Miniature solenoid valves hold the grip of our prosthetic hand. Please design the moving core; we use 120 a year.

Datum: the face of the fixed core, at the bottom of a 3.7 mm bore; measure toward the seat. The bore ends at 9.2 mm and opens into a 4.5 mm chamber. The seat, a raised ring 1.1 mm across, stands at 10.7 mm. Oil enters the chamber beside it.

Your part carries a rubber disc, 2 mm across and 1 mm thick, at its front. Shut, the disc is squeezed by 0.1 mm; open, the part has moved back 0.35 mm and rests on the fixed core. A spring, 1.6 mm outside, pushes it shut from the fixed core with 1.43 N at 4.35 mm length.

The coil pulls with up to 2.8 N and should open the valve in about 10 ms. Everything is immersed in oil of 10 mm²/s.

The length follows from the travel: 10.7 + 0.1 − 0.35 = 10.45 mm. The body is 3.62 mm, 0.04 mm clear of the bore all round, since a wider gap would cost magnetic pull.

It must carry flux and resist corrosion, so it is turned from magnetically annealed 430 stainless. The spring sits in a 1.7 × 4 mm pocket, which leaves 8.0 mm² of end face. At 2.8 N the field there is √(2µ₀F/A) = 0.94 T, below saturation.

Oil trapped behind the part would slow it. A 1 mm vent runs forward from the spring pocket and leaves through a 0.8 mm cross hole, 8 mm from the rear end. The front 3.2 mm is reduced to 3 mm, so the oil has a 0.35 mm ring to reach the chamber.

A 2 × 1 mm pocket in the front holds the disc, with solid metal between it and the vent.

The model, in CadQuery:

```python
"""Plunger."""

import math
import cadquery as cq

CHAMBER_DEPTH = 4.2
CORE_Z = -6.5
PLUNGER_D, LIFT, SEAT_D, SEAT_T, SEAT_SQUEEZE = 3.62, 0.35, 2, 1, 0.1  # the seal, 60 Shore, is vulcanised into the plunger
SPRING_BORE, SPRING_POCKET = 1.7, 4
PLUNGER_NOSE_D, PLUNGER_NOSE_L, VENT_D, VENT_CROSS_D, VENT_AT = 3, 3.2, 1, 0.8, 8  # the oil behind the plunger leaves through it


def tan(angle):
    return math.tan(math.radians(angle))


def turned(points):
    """A solid of revolution about z through (radius, z) points."""
    return cq.Workplane("XZ").polyline(points).close().revolve(360, (0, 0), (0, 1))


def drilled(d, depth):
    """A blind hole up from z = 0 with the drill's point."""
    return turned([(0, 0), (d / 2, 0), (d / 2, depth), (0, depth + d / 2 / tan(59))])


PLUNGER_L = CHAMBER_DEPTH + SEAT_SQUEEZE - CORE_Z - LIFT

vent_cross = cq.Workplane("XZ").center(0, VENT_AT).circle(VENT_CROSS_D / 2).extrude(PLUNGER_D, both=True)

plunger = (
    cq.Workplane("XY")
    .circle(PLUNGER_D / 2)
    .extrude(PLUNGER_L - PLUNGER_NOSE_L)
    .faces(">Z")
    .workplane()
    .circle(PLUNGER_NOSE_D / 2)
    .extrude(PLUNGER_NOSE_L)
    .faces("<Z")
    .workplane()
    .hole(SPRING_BORE, SPRING_POCKET)
    .cut(drilled(VENT_D, VENT_AT + 0.2))
    .cut(vent_cross)
    .faces(">Z")
    .workplane()
    .hole(SEAT_D, SEAT_T)
)

result = plunger
```
